- Sits in the foot of a prosthetic socket, holds the liner's pin, and joins the socket to the leg.
- Datum: centre of the underside; heights go up.
- Four M6 bolts come from below on a 36 mm square, each in a 9 mm sleeve that ends at 19 mm.
- A 7 mm pin passes down the axis.
- A dished plastic ring, 38.1 mm across, is pressed in with its underside at 21 mm.
- A catch 24 x 14 x 8 mm slides 1.6 mm sideways on a plate under the datum; locked, it lies from -15 to +9 mm. A 6 mm spring behind it fills +7 to +17 mm. A 5 mm button stem reaches it from the other side, 4.1 mm up.
- Load: 124 N m of bending and 1,200 N down, every step.
- The socket's neck is 62 mm wide outside and needs a wall round this part. Sweat.
- 20 a year.

Two jobs give two shapes: a 48 mm square flange for the bolts, and below it a narrow 38 x 19 mm case for the catch, so that the socket keeps solid material round the case.

Bending pulls two bolts with 124/(2 x 0.036) = 1.7 kN each. The flange is 11 mm thick, and 10 mm of M6 thread is left above the 1 mm spot faces that seat the sleeves. It is 7075, milled from both sides, then anodised all over, 10 to 15 microns thick, and sealed, before the ring is pressed in. Left bare, it would not stand the sweat: 7075 pits in salt, faster still against the stainless catch, and under a load that returns at every step cracks start from pits. The coat grows outward by up to half its thickness. That closes the ring's seat by 0.015 mm at the most, little beside its 0.1 mm of press, and the M6 threads by up to 0.03 mm on the pitch diameter, so they are gauged with the coat on.

The catch's pocket is 25.6 mm long, so its ends are the stops for the 1.6 mm travel. It opens downward, and the catch can be changed without disturbing the socket. A channel beyond it houses the spring; a 5.4 mm side hole passes the stem.

The pin's bore is 7.4 mm, opening to 15 mm at 45 degrees to guide the pin. The ring's 38 mm seat leaves 3.5 mm beside the bolt threads. The flange's lower edge is rounded to 4 mm, because a sharp corner would concentrate stress in the socket.

The part in CadQuery (millimetres):

```python
"""Lock body: 7075, anodised all over after milling, 10 to 15 microns thick, and sealed."""

import cadquery as cq

RAIL_R = 1.6
LEAD_IN = 0.3
BOLTS = 36  # four-hole face of modular prostheses: M6 on a 36 mm square
LOCK_W, LOCK_R, LOCK_H, LOCK_T, LOCK_BORE, LOCK_CASE = 48, 6, 29, 11, 7.4, (38, 19, 9)  # a flange for the bolts, and the catch's case under it
LOCK_EDGE, LOCK_MOUTH, SLEEVE_SEAT = 4, 15, (9.2, 1)  # radius of the flange's lower edge, the pin's lead-in, and the spot faces for the sleeves
CATCH_W = 14
CATCH_H = 8
CATCH_BACK = 15
CATCH_FRONT = 9
RELEASE = 1.6
SPRING_FITTED = 10
SPRING_SEAT = 2
CATCH_PLAY = 0.2
POCKET_R = 3
STEM_HOLE = 5.4
SPRING_END, SPRING_CHANNEL = CATCH_FRONT - SPRING_SEAT + SPRING_FITTED, 8.4
FUNNEL_D = 38
FUNNEL_SUNK = 8


def rounded_block(w, h, r, height, at=(0, 0, 0)):
    """A block standing on the given point, with its upright edges rounded."""
    return cq.Workplane("XY", origin=at).rect(w, h).extrude(height).edges("|Z").fillet(r)


flange = (
    rounded_block(LOCK_W, LOCK_W, LOCK_R, LOCK_T, (0, 0, LOCK_H - LOCK_T))
    .faces("<Z").edges().fillet(LOCK_EDGE)
    .faces(">Z").edges().chamfer(0.5)
)
case = rounded_block(*LOCK_CASE, LOCK_H - LOCK_T).faces("<Z").edges().chamfer(0.5)

# the catch's pocket, whose ends are its stops, and the spring's channel
pocket = rounded_block(
    CATCH_BACK + CATCH_FRONT + RELEASE, CATCH_W + CATCH_PLAY, POCKET_R, CATCH_H + CATCH_PLAY,
    ((CATCH_FRONT + RELEASE - CATCH_BACK) / 2, 0, 0),
)
channel = rounded_block(SPRING_END, SPRING_CHANNEL, RAIL_R, CATCH_H + CATCH_PLAY, (SPRING_END / 2, 0, 0))

# the funnel and the pin's bore below it
funnel_floor = LOCK_H - FUNNEL_SUNK
funnel = (
    cq.Workplane("XZ")
    .polyline([
        (0, LOCK_H),
        (FUNNEL_D / 2 + 0.5, LOCK_H),
        (FUNNEL_D / 2, LOCK_H - 0.5),
        (FUNNEL_D / 2, funnel_floor),
        (LOCK_MOUTH / 2, funnel_floor),
        (LOCK_BORE / 2, funnel_floor - (LOCK_MOUTH - LOCK_BORE) / 2),
        (LOCK_BORE / 2, CATCH_H),
        (0, CATCH_H),
    ])
    .close()
    .revolve(360, (0, 0, 0), (0, 1, 0))
)

# the stem's hole, from the end of the case into the pocket
stem_depth = LOCK_CASE[0] / 2 - CATCH_BACK + 3
stem_hole = (
    cq.Workplane("XZ", origin=(-LOCK_CASE[0] / 2, 0, (CATCH_H + CATCH_PLAY) / 2))
    .polyline([
        (0, 0),
        (0, STEM_HOLE / 2 + LEAD_IN),
        (LEAD_IN, STEM_HOLE / 2),
        (stem_depth, STEM_HOLE / 2),
        (stem_depth, 0),
    ])
    .close()
    .revolve(360, (0, 0, 0), (1, 0, 0))
)

# the bolt holes, with their spot faces on the flange's underside
result = (
    flange.union(case)
    .cut(pocket)
    .cut(channel)
    .cut(funnel)
    .cut(stem_hole)
    .copyWorkplane(cq.Workplane("YX", origin=(0, 0, LOCK_H - LOCK_T)))
    .rarray(BOLTS, BOLTS, 2, 2)
    .cboreHole(6, *SLEEVE_SEAT)
)
```
